A thin plastic dome closes a drone's hatch and is held by only two latches, on opposite sides. This part keeps the dome's rim round, presses the gasket and centres the dome on the hatch; 300 a year. Take the ledge round the hatch as height zero. The gasket lies on it, between radii 149 and 152.5, and is to be squeezed from 5 mm to 3 at the latches, and still pressed between them; it pushes back with at most 17 N in all. The hatch's raised lip, with its rubber trim, reaches radius 146.5 and height 5.6. The dome's inner face is a sphere of radius 209.2, centred 137.5 below the ledge, and its edge ends at height 1. Some rain reaches the ledge.

The dome's rim needs stiffness in two directions: against going oval, and against bowing up between the latches. A flat land with a sloping rim gives both from one thin section. I spin it from 1 mm 5052-H32: the blank is a flat ring clamped on its land, and the rim is worked down over a simple former, which suits 300 a year.

The land's underside sits at height 3, which sets the gasket's squeeze at the latches; between them the dome bows up a little and squeezes it less. It stays flat to a radius of about 152.6, so it covers the whole gasket. Its bore has a radius of 147, half a millimetre clear of the trim: close enough to centre the dome, loose enough to drop on.

The rim follows the dome's inner face with a 0.1 mm bond line and ends level with the dome's edge, 1 mm above the ledge. Bonding it all round spreads the latches' pull.

The model, in build123d:

```python
"""Lid ring. Bonded into the lid's rim with an elastic glue, it keeps that round between the latches and presses the gasket.
It is drawn the right way up; z = 0 lies 51.5 below the ledge."""

import math
from build123d import *

GLUE = 0.1  # bond line
CROWN_Z = 124
CROWN_R = 210
SEAM_Z = 52
SEAM_GAP = 1
LID_WALL = 0.8
LID_RING_R = 147  # its bore centres the lid on the trim
LID_RING_T = 1
GASKET_T = 5  # soft EPDM foam, 5 kPa when squeezed
GASKET_SQUEEZE = 2  # at the latches; the lid bows up between them, and still presses it there
SPHERE_Z = CROWN_Z - CROWN_R
LEDGE_Z = SEAM_Z - SEAM_GAP / 2
LAND_Z = LEDGE_Z + GASKET_T - GASKET_SQUEEZE  # the lid ring's underside


def turned(*points):
    """A half section (radius, height), to be revolved about z. A third number rounds that corner."""
    with BuildSketch(Plane.XZ) as section:
        with BuildLine():
            Polyline(*[point[:2] for point in points], close=True)
        make_face()
        for r, z, radius in (point for point in points if len(point) == 3):
            fillet(section.vertices().sort_by_distance((r, z, 0))[0], radius)
    return section.sketch


def under_dome(depth, z):
    """The point (radius, height) that lies so deep under the dome's skin."""
    return math.sqrt((CROWN_R - depth) ** 2 - (z - SPHERE_Z) ** 2), z


t, outer, edge = LID_RING_T, LID_WALL + GLUE, LEDGE_Z + SEAM_GAP
with BuildPart() as ring:
    revolve(turned((LID_RING_R, LAND_Z), (*under_dome(outer + t, LAND_Z), 2 * t), under_dome(outer + t, edge),
                   under_dome(outer, edge + t * (edge - SPHERE_Z) / CROWN_R), (*under_dome(outer, LAND_Z + t), 3 * t), (LID_RING_R, LAND_Z + t)), Axis.Z)

result = ring.part
```
